Room air that enters a −80 °C chamber through four 5 mm holes in its back wall would soon close them with ice, so it comes through a heated duct, one in each of 1,500 freezers a year. Measured outward from the wall's outer face, the duct passes the neck of a plastic cup, 20.3 mm in bore at its narrowest, between 12 and 24 mm; it carries a 5 W sleeve heater of 20.1 mm bore from 26 to 126 mm, and it meets the shoulder of a valve's soft seal at 197 mm, whose 17.8 mm spigot presses 12 mm into its end. The heater's warmth has to reach the cup and the holes, a 17 mm plug of copper wool is stuffed inside, and the whole duct is drawn out to the rear for service.

This duct is also the heater's path to the ice, so it has to conduct well lengthwise. It is aluminium 6063-T6 tube, 20 mm outside and 17 mm inside. From the heater to the inner end is 21 mm; if all 5 W went that way, the drop would be 5 × 0.021/(200 × 87 × 10⁻⁶) ≈ 6 K. Stainless steel of the same section would lose about 80 K.

The tube is 192 mm long and ends 5 mm from the chamber's wall. Touching the wall would drain its heat into the cold steel and shut off the air. The gap passes π × 17 × 5 ≈ 267 mm², more than the bore's 227 mm².

The 20 mm outside slides through the cup's neck and fits the heater closely. The 17 mm bore squeezes the seal's spigot by 0.8 mm. Both diameters are plain from end to end, so the tube is only sawn to length.

The model, in OpenSCAD:

```openscad
// Relief tube. z = 0 is its inner end, 5 mm out from the wall's outer face; z points outward.

$fn = 96;

DEPTH = 870;
LINER_D = 660;
SKIN = 1;
RELIEF_D = 20;
RELIEF_BORE = 17;
RELIEF_GAP = 5;
VALVE_PLUG = 12;
eps = 0.01;

REAR_WALL = DEPTH - LINER_D - SKIN;
RELIEF_L = REAR_WALL - VALVE_PLUG - RELIEF_GAP;

module rod(d, z0, z1) {
    translate([0, 0, z0])
        cylinder(d = d, h = z1 - z0);
}

difference() {
    rod(RELIEF_D, 0, RELIEF_L);
    rod(RELIEF_BORE, -eps, RELIEF_L + eps);
}
```
